Each driven wheel of a small toy has its own short axle. The two lie in line and meet at the toy's middle, x 0.

- Inner bearing: a slot 1.06 mm wide, shared by both axles, out to x 1.2.
- Outer bearing: a slot 1.6 mm wide, x 9.45 to 11.8.
- The driving gear has a ø1.55 mm bore from x 2.8 to 8.75. Its two sprung jaws, just under 1.2 mm apart at x 1.4 to 2.5, must turn the axle, yet click round it at about 6 N mm. It is pushed on from the inner end.
- The wheel's plastic hub has a ø1.48 mm bore, x 12.1 to 18.6.
- The axle must not pull out sideways.
- Load: 10 N up at x 19.1, from a hand on the toy.
- Must not rust in a child's hands. 400,000 a year.

The bending load sets the shank. Ten newtons act 7.3 mm outside the bearing, and ø1.5 mm wire then sees 73 / 0.331 = 220 MPa, which cold-worked C10C carries.

Heading forms everything else from that wire without cutting chips. The inner end is reduced to a ø1 mm journal. Next comes a 1.2 mm square for the jaws, its corners rounded by the wire's own diameter. The jaws ride over those corners when overloaded. A short cone at the square's inner end spreads them as the gear goes on.

A ø2.6 mm collar, 0.5 mm wide, is upset between gear and outer bearing. It stops the gear on one side, and on the other it keeps the axle from being pulled out.

The axle starts at x 0.1, so the pair butt together when both wheels are pressed on. The outer end is knurled to bite into the hub, and nickel plating guards against rust.

The part in OpenSCAD (millimetres):

```openscad
// Half axle. Its z runs outward from the toy's middle, and is the brief's x.

$fn = 96;
eps = 0.01;

LEAD_IN = 0.3;
AXLE_D = 1.5;
AXLE_POINT = 0.2;
HALF_AXLE_START = 0.1;
HALF_AXLE_END = 18.6;
OUTPUT_GEAR_X = [1.4, 5.65, 7.15, 8.75];  // jaws, wheel, hub, end
TEETH_END = 9.05;
THRUST = 0.2;
GEARS_OUTSIDE = TEETH_END + THRUST;
SQUARE = 1.2;
SQUARE_X = [1.35, 2.8];
JOURNAL_D = 1;
COLLAR_D = 2.6;

// From the middle of the bus outward: journal, the cone that spreads the jaws, the gear's seat, the collar that keeps the wheel on, and the shank.
module half_axle_outline() {
    r = AXLE_D / 2;
    tip = JOURNAL_D / 2;
    end = OUTPUT_GEAR_X[3];
    polygon([
        [0, HALF_AXLE_START],
        [tip - 0.1, HALF_AXLE_START],
        [tip, HALF_AXLE_START + 0.1],
        [tip, SQUARE_X[0]],
        [r, SQUARE_X[0] + LEAD_IN],
        [r, end],
        [COLLAR_D / 2, end],
        [COLLAR_D / 2, GEARS_OUTSIDE],
        [r, GEARS_OUTSIDE],
        [r, HALF_AXLE_END - AXLE_POINT],
        [r - AXLE_POINT, HALF_AXLE_END],
        [0, HALF_AXLE_END]
    ]);
}

// square between the gear's jaws; the knurl under the wheel's hub is not modelled
module half_axle() {
    difference() {
        rotate_extrude() half_axle_outline();
        translate([0, 0, SQUARE_X[0] - eps])
            linear_extrude(SQUARE_X[1] - SQUARE_X[0] + eps)
                difference() {
                    circle(AXLE_D);
                    square(SQUARE, center = true);
                }
    }
}

half_axle();
```
